This is the emergency stop on top of a robotic mower: a large button that anyone can hit without aiming. A press at the middle or at either end must open at least one of two switches.

Origin: button centre, on the panel face, z up, x along the button.
- Each switch lies under a rubber key at x = ±40, whose top is at z = 2. It opens within 2 mm of further travel.
- Two return springs, 8.6 mm across, stand at x = ±28.
- A fixed post at the centre is 8 mm across at its tip, z = 20.5, and about 8.4 mm at its root.
- A bezel has a 97 × 35 mm opening. Its retaining lip is at z = 9, over a recess of 101 × 39 mm.

Travel is 6 mm, ending on the panel. Sun and rain all season; 30,000 a year.

The button has to slide without jamming, yet tip toward whichever end is hit. A slot over the centre post does both. It is about 0.2 mm wider than the post on each side across the button, and about 2 mm longer at each end. It guides over 14.5 mm when released, so the button cannot cock across its width but can still rock along its length.

It is a hollow ASA moulding, coloured red right through for sun and scratches. The body is 96 × 34 mm, with sides of about 2.2 mm and a 3 mm top. A flange 3 mm thick reaches about 1.6 mm under the bezel's lip and holds the button in.

Two sleeves keep the springs upright. Two 6 mm pins at x = ±40 end 0.7 mm below the foot, at z = 5.3 when released. Pressed at the middle, they meet the rubber keys after 3.3 mm and open the switches within the next 2 mm. At 6 mm the foot lands on the panel, which takes a hard blow.

A press at one end sets the length of the pins. The far end stays up under the bezel's lip, 90 mm from the pin and 100 mm from where the foot lands. The pin therefore goes down only 6 × 90 / 100 = 5.4 mm. Level with the foot, it would press the key 1.4 mm, 0.6 mm less than the switch may need. With the extra 0.7 mm it presses the key 2.1 mm. A press at the middle pushes the keys in by 2.7 mm, which the rubber has to take up.

CAD program (build123d, mm):

```python
"""Stop button. Heights are the mower's: the panel face, z = 0 in the brief, lies at z = 212 here."""

import math
from functools import cache
from build123d import *

WALL = 3
STOP_Y, STOP_SIZE, STOP_TOP = 13, (96, 34), 242
STOP_FOOT = 218
STOP_PIN_REACH = 0.7  # the switch pins end so far below the foot, as a press at one end lowers its pin only 5.4 mm
STOP_SPRING_X = 28
STOP_SLOT = (12, 8.3, 2)
STOP_SWITCHES = [(s * 40, STOP_Y) for s in (1, -1)]


def slope(degrees):
    return math.tan(math.radians(degrees))


def plate(width, length, radius, z, at=(0, 0), grow=0):
    """A level rectangle with round corners, grown all round."""
    with BuildSketch(Plane.XY.offset(z)) as sketch:
        with Locations(at):
            RectangleRounded(width + 2 * grow, length + 2 * grow, radius + grow)
    return sketch.sketch


def peg(d, root, tip, draft=1.0, mode=Mode.ADD):
    """A drafted boss or pocket at each current location, d across at its tip."""
    radii = (d / 2 + abs(tip - root) * slope(draft), d / 2)
    with Locations((0, 0, (root + tip) / 2)):
        Cone(*(radii if tip > root else radii[::-1]), abs(tip - root), mode=mode)


@cache
def make_stop_button():
    outline = lambda z, grow: plate(*STOP_SIZE, 8, z, grow=grow)
    top, foot = STOP_TOP, STOP_FOOT
    with BuildPart() as button:
        loft([outline(foot, 0.3), outline(top - 6, 0), outline(top - 1, -4), outline(top, -6.5)], ruled=True)
        loft([outline(foot, 2.2), outline(foot + WALL, 2.1)], ruled=True)  # flange under the bezel
        loft([outline(foot, -1.9), outline(top - 7, -2.3), outline(top - WALL, -6)], ruled=True, mode=Mode.SUBTRACT)
        with Locations((STOP_SPRING_X, 0), (-STOP_SPRING_X, 0)):  # spring sleeves
            peg(13, top - 2, foot + 4, 0.6)
            peg(9.6, foot + 4, top - WALL, 0.6, Mode.SUBTRACT)
        # guide sleeve: the button slides square across its width, and may still rock along its length onto either switch
        loft([plate(*STOP_SLOT, foot, grow=1.6), plate(*STOP_SLOT, top - 2, grow=1.85)], ruled=True)
        loft([plate(*STOP_SLOT, foot, grow=0.2), plate(*STOP_SLOT, top - WALL)], ruled=True, mode=Mode.SUBTRACT)
        with Locations(*[(x, 0) for x, _ in STOP_SWITCHES]):  # pins that open the two switches, either of them also when only its own end goes down
            peg(6, top - 2, foot - STOP_PIN_REACH, 0.6)
            peg(2.6, foot - STOP_PIN_REACH, top - WALL, 0.6, Mode.SUBTRACT)
    return button.part


result = make_stop_button()
```
